In a stepper motor with 1.8° steps, two identical toothed cores sit on one shaft with a flat magnet between them, one core all north, the other all south. We need 400,000 cores a year.

- Stator: bore 35.1, teeth at 7.2° pitch. The air gap is 0.05.
- Shaft: seat 10.022 ±0.003, non-magnetic, with a 12 mm collar as the stop. The core is pressed on and must pass on its half of 1.2 N m without slipping.
- Magnet: 33 outside, 10.2 bore, glued to one face.
- Length along the shaft: 13.
- The second core is fitted turned over and must stand half a tooth, 3.6°, round from the first. The press needs something to set this angle by, the same for both.
- The teeth are ground once both cores are on the shaft.

Flux in the teeth changes at every step, so the core is a stack of 0.5 mm M400-50A sheets, 26 of them, stamped and interlocked. Fifty round grooves of 1.4 match the stator's 7.2° pitch and leave teeth 0.8 wide, over one and a half sheets, which the punch can still cut cleanly.

The outside is 35 h5 after grinding on the shaft, which leaves 0.05 to the stator. The bore is honed to 10 H6, giving 0.010 to 0.025 of interference on the seat; the grip alone carries the torque, with no key.

Two 2.5 mm holes, 22 apart, fit the press's index pins. They lie a quarter tooth, 1.8°, off a groove. Turned over on the same pins, the second core has its grooves 1.8° to the other side, so the two stand 3.6° apart. One stamping tool therefore makes both cores.

CAD program (CadQuery, mm):

```python
"""Rotor core. The holes for the press's index pins lie a quarter tooth off a groove: the second core, turned over, stands half a tooth further round."""

import cadquery as cq

ROTOR_TEETH = 50
GROOVE_W = 1.4
ROTOR_D = 35
CORE_L = 13
CORE_BORE = 10
INDEX_D = 2.5
INDEX_PITCH = 22
TOOTH_ANGLE = 360 / ROTOR_TEETH
outside = ROTOR_D
bore = CORE_BORE

grooves = (
    cq.Workplane("XY")
    .polarArray(ROTOR_D / 2, TOOTH_ANGLE / 4, 360, ROTOR_TEETH)
    .circle(GROOVE_W / 2)
    .extrude(CORE_L)
)

core = (
    cq.Workplane("XY")
    .circle(outside / 2)
    .circle(bore / 2)
    .pushPoints([(0, -INDEX_PITCH / 2), (0, INDEX_PITCH / 2)])
    .circle(INDEX_D / 2)
    .extrude(CORE_L)
    .cut(grooves)
)

result = core
```
